This is the hinge pin for the arms of a television mount, 360,000 a year, and an arm turns on it every time the screen is moved. Starting from the outer face of the first of two 2.5 mm steel sheets with 8.3 mm holes, the sheets span 48.8 mm, and between them a bearing sleeve of 8.1 mm bore runs from 4.4 to 44.4 mm; beyond the second sheet come a 1.6 mm washer and an M8 lock nut 9.2 mm high, whose setting controls the friction. It takes 0.95 kN across its axis at rated load and must not yield at 1.5 times that.

The sleeve should turn on plain shank, not on thread. A standard M8 x 60 bolt has 22 mm of thread, which starts 38 mm from the head and would lie under the sleeve's last 6 mm. I therefore make a special bolt with only 13 mm of thread. Its 48 mm of plain shank runs through the sleeve and into the second sheet.

Sheets, washer and nut add up to 59.6 mm, so 61 mm lets the tip stand just through the nut's locking insert.

Strength is no issue. Bending governs: with all 950 N put at mid-span, between sheet middles 46.3 mm apart, the moment is 11 N·m and the stress in the 8 mm shank 219 MPa. At 1.5 times the load that is 328 MPa, about half the 640 MPa yield of class 8.8. In shear, 950 N over two faces of 50 mm² is under 10 MPa. Class 8.8 in 23MnB4 suits the nut's clamp load and a hard-wearing shank. At this volume it pays to head it from wire and roll the thread. The head is a normal 13 mm hexagon. The bolt is hardened and tempered, then zinc plated.

The model, in OpenSCAD:

```openscad
// Pivot bolt.

$fn = 96;

M8 = 8;
M8_HEAD = [13, 5.3, 0.8];  // across flats, height, bevel
PIVOT_BOLT = 61;

d = M8;
length = PIVOT_BOLT;
chamfer = 0.6;
eps = 0.01;

module hexagon(flats, height, bevel) {
    corners = flats / cos(30);
    wide = corners / 2 + 0.05;

    intersection() {
        translate([0, 0, -eps])
            cylinder(d = corners, h = height + 2 * eps, $fn = 6);

        // envelope that bevels the corners at both ends
        rotate_extrude()
            polygon([
                [0, 0], [flats / 2, 0], [wide, bevel],
                [wide, height - bevel], [flats / 2, height], [0, height]
            ]);
    }
}

module head() {
    hexagon(M8_HEAD[0], M8_HEAD[1], M8_HEAD[2]);
}

module shank() {
    rotate_extrude()
        polygon([
            [0, -length], [d / 2 - chamfer, -length],
            [d / 2, -length + chamfer], [d / 2, eps], [0, eps]
        ]);
}

union() {
    shank();
    head();
}
```
